- Takes charging current from a dock's spring pad, through the rear wall of a robot vacuum, to a lead inside: 20 V, 0.6 A.
- Datum: the wall's top edge. The wall is 2.6 mm thick and curved, with an outside radius of 164 mm.
- A notch in that edge, 14.3 mm wide and 0.5 mm deep, receives the piece. The robot's upper shell then closes on the edge.
- The pad touches the outside anywhere from 3 to 13 mm below the datum, and rubs at each docking.
- The lead is soldered on inside.
- Splashes from a wet mop are likely.
- Two per robot, 200,000 a year.

A clip hung over the wall needs no screw: the notch keeps it from sliding sideways, and the upper shell keeps it from lifting. Its 0.4 mm metal leaves 0.1 mm free in the notch, so the shell still seats on the wall.

Brass conducts, bends and solders well, and nickel plating resists rubbing and splashes. At 200,000 a year a progressive die pierces, bends and cuts it off the strip.

The piece is 14 mm wide. Its outer leg is 15 mm long and covers the pad's whole range; the inner leg needs only 10 mm. The legs are flat and the wall is curved: over 14 mm it bulges by 0.15 mm. The 3.4 mm between the legs takes that and the 2.6 mm wall with room to spare.

One 2 mm hole in the inner leg receives the lead, and also pilots the strip through the die.

The part in CadQuery (millimetres):

```python
"""Charging contact, hung over the rear wall. Its top is level with the wall's top edge, so z = 0 lies 0.4 mm below that edge; x points out of the robot."""

import cadquery as cq

CONTACT_W = 14
CONTACT_T = 0.4
CONTACT_GAP = 3.4
CONTACT_LEGS = (15, 10)

inner, outer = CONTACT_GAP / 2, CONTACT_GAP / 2 + CONTACT_T
out_z, in_z = (CONTACT_T - leg for leg in CONTACT_LEGS)

strip = (
    cq.Workplane("XZ")
    .polyline([
        (outer, out_z), (outer, CONTACT_T), (-outer, CONTACT_T), (-outer, in_z),
        (-inner, in_z), (-inner, 0), (inner, 0), (inner, out_z),
    ])
    .close()
    .extrude(CONTACT_W / 2, both=True)
)
# inside of the bends, then outside
strip = strip.edges("|Y and >>Z[-2]").fillet(CONTACT_T)
strip = strip.edges("|Y and >Z").fillet(2 * CONTACT_T)

# takes the lead, and pilots the strip
hole = (
    cq.Workplane("YZ", origin=(-outer - 1, 0, in_z + 3))
    .circle(2 / 2)
    .extrude(outer + 1)
)

result = strip.cut(hole)
```
